The cover closes the tray of a drone's search coil and joins it to the three rods that carry it. It works 40 mm above soil and brushes through grass.

Datum: the coil's centre, at the tray's upper face.

- The tray has rings at radii 64 to 81 and 109 to 123 mm, joined by 22 mm wide spokes at 45, 135 and 225 degrees, and by a sector at 292 to 338 degrees out to radius 125.
- Tray pins: 3 mm thick, 2 mm high, radius 95, at 49, 139 and 229 degrees. The tray's size may differ from the cover's by 1 mm over 190 mm.
- Rods: 8 mm, at radius 95 and 5 mm up, at 45, 135 and 225 degrees, leaning inward by 20 degrees.
- The coil's 4 mm cable enters from above at radius 88, 301 degrees. Its drain wire earths the screen. Below it, a resin-filled way 7 mm wide joins the two windings' channels in the tray, which is painted inside with graphite.
- A tussock pushes the coil with 10 N from any side.
- No metal parts; the windings need an electrostatic screen.
- 20 a year.

With metal ruled out, every joint is glued, and the shape has to give the glue area. Each rod gets a leaning socket 26 mm deep, more than three rod diameters, with 8.4 mm bore and about 650 mm² of bond. Wedge-shaped cheeks on both sides brace it against a sideways push.

The cover follows the tray's rings, spokes and sector. The rings are 4 mm tall with rounded crowns, so that grass slides off. The tray's pins enter radial slots, 5 × 3.4 mm. Each pin can shift 1 mm in or out, so a difference in size doesn't jam the parts, and the three slots together still centre the cover.

Over the sector the cover rises to 9 mm and carries a tapered gland 7 mm tall, which supports the cable where it is potted in.

I print it in PETG on its flat seam, with sockets and gland upward. Graphite paint on the underside, over the windings and the way between them, makes the screen. It screens only when earthed, and the bare seams part it from the tray's paint. So the cable's drain wire is stuck to both with a dab of the same paint before the cover is glued down. The glued seams and sockets stay bare.

CAD program (CadQuery, mm):

```python
"""Coil cover. Origin: the middle of the sole, which is the tray's underside, 9 mm below the brief's datum."""

import math
import cadquery as cq

FIT = 0.2  # play between printed pieces
STRUT_D = 8
STRUT_LEAN = 20
STRUT_ANGLES = (45, 135, 225)
STRUT_FOOT_R = 95
COIL_TRAY_H = 9
COIL_COVER_H = 4
COIL_RINGS, SPOKE_W = ((109, 123), (64, 81)), 22
JUNCTION_ANGLE, JUNCTION_SPAN, JUNCTION_H, JUNCTION_R, COIL_GLAND = 315, 46, 18, 125, (88, 301)  # the gland by radius and angle
SOCKET_D, SOCKET_L, STRUT_FOOT_Z = 12, 26, 14
COIL_PIN_D, COIL_PIN_H, COIL_PIN_TURN = 3, 2, 4  # the tray's three pins stand so many degrees beside the struts
COIL_SLOT_L = 5  # the cover takes them in radial slots, which centre it however unevenly the two prints shrink


def polar(r, angle):
    return r * math.cos(math.radians(angle)), r * math.sin(math.radians(angle))


lean_cos, lean_sin = polar(1, STRUT_LEAN)
# the upright plane through a strut at angle 0, with y along the strut
STRUT_PLANE = cq.Plane(
    origin=(STRUT_FOOT_R, 0, STRUT_FOOT_Z),  # from the coil's sole
    xDir=(lean_cos, 0, lean_sin),
    normal=(0, -1, 0),
)


def junction_plan(z):
    """The sector that joins the two rings and carries the gland."""
    inner_r = COIL_RINGS[1][0]
    start, end = (JUNCTION_ANGLE + s * JUNCTION_SPAN / 2 for s in (-1, 1))
    return (
        cq.Workplane("XY", origin=(0, 0, z))
        .moveTo(*polar(inner_r, start))
        .lineTo(*polar(JUNCTION_R, start))
        .threePointArc(polar(JUNCTION_R, JUNCTION_ANGLE), polar(JUNCTION_R, end))
        .lineTo(*polar(inner_r, end))
        .threePointArc(polar(inner_r, JUNCTION_ANGLE), polar(inner_r, start))
        .close()
    )


def at_struts(body, turn=0):
    """The body, drawn at angle 0, once for each strut."""
    return [body.rotate((0, 0, 0), (0, 0, 1), a + turn) for a in STRUT_ANGLES]


seam = COIL_TRAY_H
junction = junction_plan(seam).extrude(JUNCTION_H - seam).faces(">Z").edges().chamfer(1.2)

spoke = cq.Workplane("XY", origin=(STRUT_FOOT_R, 0, seam)).box(
    38, SPOKE_W, COIL_COVER_H - 0.6, centered=(True, True, False)
)
# cheeks beside each socket
for y in (-(SOCKET_D + 2) / 2, (SOCKET_D + 2) / 2):
    cheek = (
        cq.Workplane("XZ", origin=(STRUT_FOOT_R, y, seam))
        .polyline([(-11, 0), (11, 0), (3, 12), (-5, 12)])
        .close()
        .extrude(1.5, both=True)
    )
    spoke = spoke.union(cheek)

socket = (
    cq.Workplane(STRUT_PLANE)
    .moveTo(0, -4)
    .rect(SOCKET_D / 2, SOCKET_L + 4, centered=False)
    .revolve(360, (0, 0, 0), (0, 1, 0))
)
bore_r = STRUT_D / 2 + FIT
bore = (
    cq.Workplane(STRUT_PLANE)
    .polyline([
        (0, -FIT / 2),
        (bore_r, -FIT / 2),
        (bore_r, SOCKET_L - 0.5),
        (bore_r + 0.5, SOCKET_L),
        (0, SOCKET_L),
    ])
    .close()
    .revolve(360, (0, 0, 0), (0, 1, 0))
)
pin_slot = (
    cq.Workplane("XY", origin=(STRUT_FOOT_R, 0, seam))
    .slot2D(COIL_SLOT_L, COIL_PIN_D + 2 * FIT)
    .extrude(COIL_PIN_H + FIT)
)

cover = junction
for inner, outer in COIL_RINGS:
    crown = (
        cq.Workplane("XY", origin=(0, 0, seam))
        .circle(outer)
        .circle(inner)
        .extrude(COIL_COVER_H)
        .faces(">Z")
        .edges()
        .fillet(COIL_COVER_H - 0.5)
    )
    cover = cover.union(crown)
for body in at_struts(spoke) + at_struts(socket):
    cover = cover.union(body)
cover = cover.cut(cq.Workplane("XY", origin=(0, 0, seam - 5)).box(300, 300, 10))
for body in at_struts(bore) + at_struts(pin_slot, COIL_PIN_TURN):
    cover = cover.cut(body)

# the cable's potted gland
gland_x, gland_y = polar(*COIL_GLAND)
gland = cq.Solid.makeCone(5, 3.6, 7, pnt=cq.Vector(gland_x, gland_y, JUNCTION_H))
cable = cq.Workplane("XY", origin=(gland_x, gland_y, 0)).circle(2.1).extrude(2 * JUNCTION_H)
cover = cover.union(cq.Workplane(obj=gland)).cut(cable)

result = cover
```
